This part holds the tubes in which a pipetting robot prepares its master mixes: one 5 mL tube, 15.8 mm across, and four pointed 1.5 mL tubes, 10.8 mm across. The pipette goes to the same coordinates every time, so the tubes must stand upright and centred.

Measured from the middle of its place on the deck, two 4 mm pins stand 5 mm proud, at (-25, 0) and (25, 6). A fixed bar lies 31.5 mm in front of the middle. To the right there is 34.5 mm to the next rail. The pipette reaches 27 mm to the left.

It is lifted out by hand, wiped with ethanol and sometimes chilled beforehand. We need 300 a year.

Five tubes fit best with the large one in the middle and the small ones at the corners. That gives a block of 62 x 58 x 25 mm, which stays 0.5 mm clear of the bar in front. I mill it from aluminium, which carries the cold of a chilled block to the tubes, and have it anodised.

The 5 mL tube stands in a 16 mm hole, 19 mm deep. The four corner wells lie at x = ±18 and y = ±17, within the pipette's reach, with 11 mm of metal between each and the middle hole. They are 11 mm across down to 17 mm and then 5.5 mm across down to 22 mm, so a pointed tube is held at its wall and at its point and cannot lean.

The pin holes are 4.2 mm across and 6 mm deep. They leave 1 mm above the pins, so the block rests on the deck and not on them.

CAD program (FreeCAD, mm):

```python
"""Mix block."""

import FreeCAD as App
import Part
from FreeCAD import Vector

UP = Vector(0, 0, 1)
DOWN = Vector(0, 0, -1)


def row(middle, pitch, count):
    return [middle + (k - (count - 1) / 2) * pitch for k in range(count)]


LEAD_IN = 0.4
PLAY = 0.1
DECK_Z = 90
DECK = (85, DECK_Z)
BLOCK_W = 58
BLOCK_H = 25
MIX_L = 62
MIX_PITCH = (36, 34)
TUBE_HOLE = (11, 20)
VIAL_HOLE = (16, 19)
CONE_SEAT = (5.5, 17, 22)  # centres the point of a 1.5 mL tube: diameter, from and to what depth
BLOCK_PIN, BLOCK_PIN_IN, BLOCK_PIN_ASIDE = (4, 10), 6, 6  # a block lifts off two pins; the front one stands aside, so it fits one way only


def block_pins(length):
    return list(zip(row(0, length - 2 * BLOCK_PIN_IN, 2), (0, BLOCK_PIN_ASIDE)))


def seats(points, d, depth, into=DOWN):
    """Fitting holes with a lead-in."""
    return [
        Part.makeCylinder(d / 2, depth, point, into).fuse(
            Part.makeCone(d / 2 + LEAD_IN, d / 2, LEAD_IN, point, into))
        for point in points
    ]


def tube_block(length):
    body = Part.makeBox(length, BLOCK_W, BLOCK_H, Vector(-length / 2, -BLOCK_W / 2, 0))
    pins = [Vector(x, y, 0) for x, y in block_pins(length)]
    return body.cut(seats(pins, BLOCK_PIN[0] + 2 * PLAY, BLOCK_PIN[1] - (DECK[1] - DECK[0]) + 1, UP))


def cone_wells(points):
    """Wells for 1.5 mL tubes, which hold them at the wall and at the point."""
    d, (seat, start, end) = TUBE_HOLE[0], CONE_SEAT
    return [
        well.fuse(Part.makeCylinder(seat / 2, end, point, DOWN))
        for point, well in zip(points, seats(points, d, start))
    ]


body = tube_block(MIX_L)
body = body.cut(cone_wells([Vector(x, y, BLOCK_H) for x in row(0, MIX_PITCH[0], 2) for y in row(0, MIX_PITCH[1], 2)]))
body = body.cut(seats([Vector(0, 0, BLOCK_H)], *VIAL_HOLE))

result = body.removeSplitter()
Part.show(result)
```
